This part lets a moving carriage pull its cable chain along. The chain's end lug has a flat face with two M5 threads, 53 mm from the track's centreline and 85.5 and 115.5 mm below the carriage deck. The deck is 15 mm thick, with two M5 countersunk holes 27 mm beyond that face, 23 and 50 mm from the centreline; another plate lies flat on top of it. The deck, with this part under it, is lowered straight down over two beams whose ledges leave 63 mm each side of the centreline, and a tray lies 131 mm below the deck. Allow 100 N either way at the lug, reversing with every run. We build 40 a year.

The chain hangs well below the deck, so this is a cantilever: 100 N acts about 100 mm down. I make it an L, laser-cut from 5 mm S235 and bent once with a 5 mm inside radius.

The stem is 49 mm wide, from 12 to 61 mm off the centreline, so it passes the ledge with 2 mm to spare as the deck comes down. Its stress is 100 x 100 / (49 x 5² / 6) = 49 N/mm², and its bending lets the lug move about 0.3 mm. When the lug pushes toward the flange, the flange also bends away from the deck between the bend and its screws, and the lug moves nearly 0.5 mm. In 3 mm sheet it would move nearly five times as far.

The thickness also gives the deck's screws 5 mm of thread in the flange, so they go in from above, flush, with no nuts underneath. Two 5.5 mm holes in the stem take the lug's screws. The stem ends 4.5 mm above the tray.

CAD program (OpenSCAD, mm):

```openscad
// Tow bracket.
// X counts from the stem's face under the heads of the lug's screws, 5 mm beyond
// the lug's own face, Y from the track's centreline, and Z from the floor, 155 mm
// below the deck's underside. The stem passes between the beams' ledges as the
// deck comes down.

$fn = 96;

CLEAR_5 = 5.5;
FOOT_T = 15;
FOOT_Z = 4;
BEAM_Z = FOOT_Z + FOOT_T;
BEAM_H = 85;
LEDGE_IN = 63;
SEAT_Z = BEAM_Z + BEAM_H;
GROOVE_Z = 3;
TRAY_T = 2;
TRAY_TOP = BEAM_Z + GROOVE_Z + TRAY_T;
BLOCK_H = 36;
RISER_T = 15.5;
RISER_SEAT_DEPTH = 0.5;
DECK_UNDER = SEAT_Z + BLOCK_H + RISER_T - RISER_SEAT_DEPTH;
CHAIN_SCREW_Y = 53;
CHAIN_Z = TRAY_TOP + 0.5;
CHAIN_SCREW_Z = [CHAIN_Z + 15, CHAIN_Z + 45];
TOW_T = 5;
TOW_STEM = [12, LEDGE_IN - 2];
TOW_FLANGE = 38;
TOW_SCREWS = [[22, 23], [22, 50]];
TOW_BEND = TOW_T; // inner radius
TOW_END = CHAIN_Z + 4; // stem's lower end
eps = 0.01;

// A hole down from the face at z = 0.
module bore(d, depth) {
    translate([0, 0, -depth - eps])
        cylinder(d = d, h = depth + 2 * eps);
}

// Quadrant below and right of the bend's centre, running on past the sheet's ends.
module bend_core() {
    over = 20;
    translate([TOW_BEND, TOW_END - over])
        square([TOW_FLANGE - TOW_BEND + over,
                DECK_UNDER - TOW_T - TOW_BEND - TOW_END + over]);
}

// The edge of the bent sheet.
module bent() {
    intersection() {
        difference() {
            offset(r = TOW_BEND + TOW_T) bend_core();
            offset(r = TOW_BEND) bend_core();
        }
        translate([-TOW_T - 1, TOW_END])
            square([TOW_FLANGE + TOW_T + 1, DECK_UNDER - TOW_END + 1]);
    }
}

module tow_bracket() {
    difference() {
        translate([0, TOW_STEM[1], 0])
            rotate([90, 0, 0])
                linear_extrude(height = TOW_STEM[1] - TOW_STEM[0])
                    bent();

        for (z = CHAIN_SCREW_Z)
            translate([0, CHAIN_SCREW_Y, z])
                rotate([0, 90, 0])
                    bore(CLEAR_5, TOW_T);

        for (p = TOW_SCREWS)
            translate([p[0], p[1], DECK_UNDER])
                bore(5, TOW_T);
    }
}

tow_bracket();
```
